- A diagonal member that keeps a robot's mast and its rear frame from folding toward each other.
- Upper point: an M3 screw through the mast's outer face. Take this as the datum.
- Lower point: an M3 slot nut in the rear post, 361 mm behind and 167.5 mm below. Both bars are 15 mm wide, and their outer faces lie in one plane.
- Compression: 56 N, when the rear wheel carries its share and the other joints give no help.
- Tension: about 100 N, when the winch pulls the mast head forward.
- Leads and a winch lie outside this plane, so the member should stay within 8 mm of it.
- Two a year, one for each side. Dry hall.

Compression decides this part, although tension is the larger load. The screws are √(361² + 167.5²) = 398 mm apart, and a flat strip of that length buckles easily.

A strip 14 mm wide and 3 mm thick has I = 31.5 mm⁴. With pinned ends it buckles at π² × 70,000 × 31.5/398² = 137 N, against 56 N. The same strip in 2 mm would give way at 41 N. In tension, 100 N on the 10.6 × 3 mm beside a hole is only 3 MPa.

It is laser-cut from 5052-H32 sheet. Both faces it lies on are in one plane, so it needs no bend. The width stays inside the 15 mm bars, and the full-round ends leave no corners. One 3.4 mm hole at each end takes the screw. The shape is symmetrical, so the same piece fits left and right.

The part in build123d (millimetres):

```python
"""Brace. The origin lies on one face, midway between the holes, and x runs along the strip.
The brief's datum, the upper screw, is the hole at x = -BRACE_L / 2; the strip is symmetrical, so either end can go up."""

import math
from build123d import *

SIDES = (-1, 1)
CLEAR = {2: 2.4, 3: 3.4, 4: 4.5, 6: 6.6}  # clearance holes by thread
PLATE = 3
BAR = 15
MAST_Y = 100
REAR_Y = 446
REAR_POST_Y = REAR_Y + BAR
TOP_Z = 317.5
CROWN_Z = TOP_Z + BAR
BRACE_W, BRACE_Z = 14, 165
BRACE_L = math.hypot(REAR_POST_Y - MAST_Y, CROWN_Z - BRACE_Z)


def holes(d, *points):
    """Round holes in the sketch at hand."""
    with Locations(*points):
        Circle(d / 2, mode=Mode.SUBTRACT)


with BuildPart() as brace:
    with BuildSketch():
        SlotCenterToCenter(BRACE_L, BRACE_W)
        holes(CLEAR[3], *[(s * BRACE_L / 2, 0) for s in SIDES])
    extrude(amount=PLATE)

result = brace.part
```
